This is the moving rod of an electric cylinder; it carries 7,800 N either way and 14 N m. Stations in mm from its front end.

- Bush and seals, 38 bore, run on it back to 192.4. From there to 196.4 a rubber bumper, 38 bore and 43 outside, is glued to your part.
- Rod end: M30 x 1.5, 16 long, in the front.
- Inner tube, 25 outside, from 21 to 200.9; grease flows round it to the nut.
- Ball nut: 32.96 outside, from 195.4 to 245.4, then a clamping ring M36 x 1.5 to 251.4. An M4 set screw meets the nut at 227.4, in a keyway that runs back from the nut's front face, its floor 14 from the axis, and leads grease to a groove round the nut at 218.4; opposite, the nut breathes through a 3 mm hole at 203.4.
- Fixed sleeve, bore 44, round the rear end. A PTFE strip 10 x 1.5 on your part runs in it.
- Two opposite keys, 8 x 40, centred at 218.4, bottoms 19.5 from the axis, each with two M2.5 screws 26 apart and a 2 mm grease feed.

Water reaches the front. 600 a year.

An M36 thread in a 38 rod would leave 1 mm of wall, so the tube widens at 196.4 into a bell, 43 outside and 33 inside, which still clears the 44 sleeve. I turn it from C45 hollow bar. The rod is ground to 37.92 and hard chromed 0.02 thick, which gives the seals a hard surface and resists water.

The front is threaded M30, and the 28 bore leaves 1.5 round the inner tube for grease. A chamfer at the nut's seat lets the grease on.

The keys sit in round-ended pockets over 3 mm of wall. The strip's groove, 40.96 at its root, lies over the relief of the M36 thread. That is the thinnest section, 2.2 of wall and 271 mm², so pulling 7,800 N gives 29 MPa. At the front relief there are 399 mm². A chamfer on the front rim protects the seals.

The model, in build123d:

```python
"""Thrust tube."""

from build123d import *

GROOVE_W = 2.65
GROOVE_DEEP = 1.55
PLAY = 0.04
RELIEF = 3
CARRIER_END_X = 31
ROD_D, ROD_X, STROKE, OVERTRAVEL, CHROME = 38, -6.5, 152.4, 2.5, 0.02
ROD_GROUND = ROD_D - PLAY - 2 * CHROME
ROD_THREAD = 30
ROD_THREAD_L = 16
ROD_BORE = 28
BUMPER_T = 4
BELL_D = 43
BELL_L = 55
BELL_X = CARRIER_END_X + BUMPER_T + OVERTRAVEL + STROKE
BELL_END = BELL_X + BELL_L
SLEEVE_BORE = 44
GUIDE_L = 40
GUIDE_W = 8
GUIDE_H = 5
GUIDE_FLOOR = 19.5
GUIDE_SCREW_D = 2.5
GUIDE_SCREWS = (-13, 13)
FEED_D = 2
STRIP_W = 10
STRIP_T = 1.5
STRIP_ROOT = SLEEVE_BORE - PLAY - 2 * STRIP_T
GUIDE_X = BELL_X + 2 + GUIDE_L / 2
STRIP_X = BELL_END - 1.5 - STRIP_W
NUT_D = 33
NUT_L = 50
NUT_VENT_D = 3
NUT_VENT_Z = 8
NUT_THREAD = 36
NUT_RING_L = 6
GRUB_D = 4
GRUB_Z = 32
NUT_X = BELL_END - NUT_RING_L - NUT_L
LOW = (Align.CENTER, Align.CENTER, Align.MIN)
CUT = Mode.SUBTRACT


def rounds(z, *steps, mode=Mode.ADD):
    """Cylinders on the z axis, one after the other from z; each step is (diameter, z of its end)."""
    for d, end in steps:
        with Locations((0, 0, min(z, end))):
            Cylinder(d / 2, abs(end - z), align=LOW, mode=mode)
        z = end


def bevel(size, *rims):
    """Chamfers the round edges (diameter, z) on the z axis."""
    circles = edges().filter_by(GeomType.CIRCLE)
    chamfer([e for e in circles for d, z in rims if abs(2 * e.radius - d) + (e.arc_center - Vector(0, 0, z)).length < 0.2], size)


def groove(d, z, deep=GROOVE_DEEP, wide=GROOVE_W):
    """Cuts a groove, from z on, round a diameter d."""
    with Locations((0, 0, z)):
        add(ring(d + 1, d - 2 * deep, wide), mode=CUT)


def side(radius, z, angle=90, across=0):
    """The place at a radius and angle, looking outward, with its x along the axis."""
    return Rot(0, 0, angle - 90) * Location(Plane((across, radius, z), x_dir=(0, 0, 1), z_dir=(0, 1, 0)))


def ring(outer, inner, length):
    with BuildPart() as part:
        rounds(0, (outer, length))
        rounds(0, (inner, length), mode=CUT)
    return part.part


bell, floor, end = BELL_X - ROD_X, NUT_X - ROD_X, BELL_END - ROD_X
seats = [side(GUIDE_FLOOR, GUIDE_X - ROD_X, a) for a in (0, 180)]
with BuildPart() as tube:
    rounds(0, (ROD_GROUND, bell), (BELL_D, end))
    groove(BELL_D, STRIP_X - ROD_X, (BELL_D - STRIP_ROOT) / 2, STRIP_W)
    rounds(0, (ROD_THREAD, ROD_THREAD_L + 1), (ROD_THREAD + 0.5, ROD_THREAD_L + 1 + RELIEF), (ROD_BORE, floor), (NUT_D, floor + NUT_L - RELIEF),
           (NUT_THREAD + 0.5, floor + NUT_L), (NUT_THREAD, end), mode=CUT)
    bevel(0.5, (ROD_D, 0))
    bevel(0.3, (BELL_D, bell), (BELL_D, end))
    bevel(1, (ROD_BORE, floor))  # lets the grease into the nut's keyway
    with BuildSketch(*seats):
        SlotOverall(GUIDE_L, GUIDE_W)
    extrude(amount=GUIDE_H, mode=CUT)
    with Locations(*seats):
        Hole(FEED_D / 2, GUIDE_H)
        with Locations(*[(x, 0) for x in GUIDE_SCREWS]):
            Hole(GUIDE_SCREW_D / 2, GUIDE_H)
    with Locations(side(BELL_D / 2, floor + GRUB_Z)):
        Hole(GRUB_D / 2, BELL_D / 4)
    with Locations(side(BELL_D / 2, floor + NUT_VENT_Z, 270)):
        Hole(NUT_VENT_D / 2 + 0.5, BELL_D / 4)

result = tube.part
```
